- Three places on a robot's rear suspension need a ball joint's inner ring held 14 mm off a steel face, so that the outer part can tilt freely.
- An M12 screw runs through ring and spacer into that face. Tightened to 80 N m, it presses with about 33 kN.
- The ring's flat end is as small as 15.4 mm across, with a 12 mm bore.
- The face is structural steel S355, 24 mm across at its smallest.
- At one place the joint's housing surrounds the spacer: its bore is 26, it begins 4.5 from the face, and it tilts 3 degrees each way.
- Road spray. Quantity: 180 a year.

The whole preload passes through this small ring, and its narrow end is the critical section. Between a 12.2 mm bore and the joint's 15.4 mm flat there are 69 mm², so 33,000 / 69 = 480 MPa. Mild steel would be crushed and the screw would go slack. Tempered 42CrMo4 holds it.

The other end rests on softer steel, so it widens to 20 mm. There the pressure falls to about 170 MPa.

A cone joins the two ends, from 20 mm down to 15.6 mm. It keeps the spacer slim near the ball, out of the way of the tilting outer part. The housing comes closest at its edge, where the spacer is about 19 mm across in a 26 mm bore. Tilted 3 degrees, the edge still clears it by about 2.4 mm. A 2 mm cylindrical foot and a 1 mm land keep both ends from being sharp.

It is turned from bar and zinc plated.

The part in FreeCAD (millimetres):

```python
"""Swing spacer."""

import FreeCAD as App
import Part
from FreeCAD import Vector

SWING_SPACER = 14


def revolved(*corners):
    """A turned shape from its half section (r, z)."""
    points = [Vector(r, 0, z) for r, z in corners]
    profile = Part.Face(Part.makePolygon(points + points[:1]))
    return profile.revolve(Vector(0, 0, 0), Vector(0, 0, 1), 360)


m = 12
high = SWING_SPACER

foot = min(2, high / 2)

result = revolved((m / 2 + 0.1, 0), (m - 2, 0), (m - 2, foot), (0.65 * m, high - foot / 2), (0.65 * m, high), (m / 2 + 0.1, high))
Part.show(result)
```
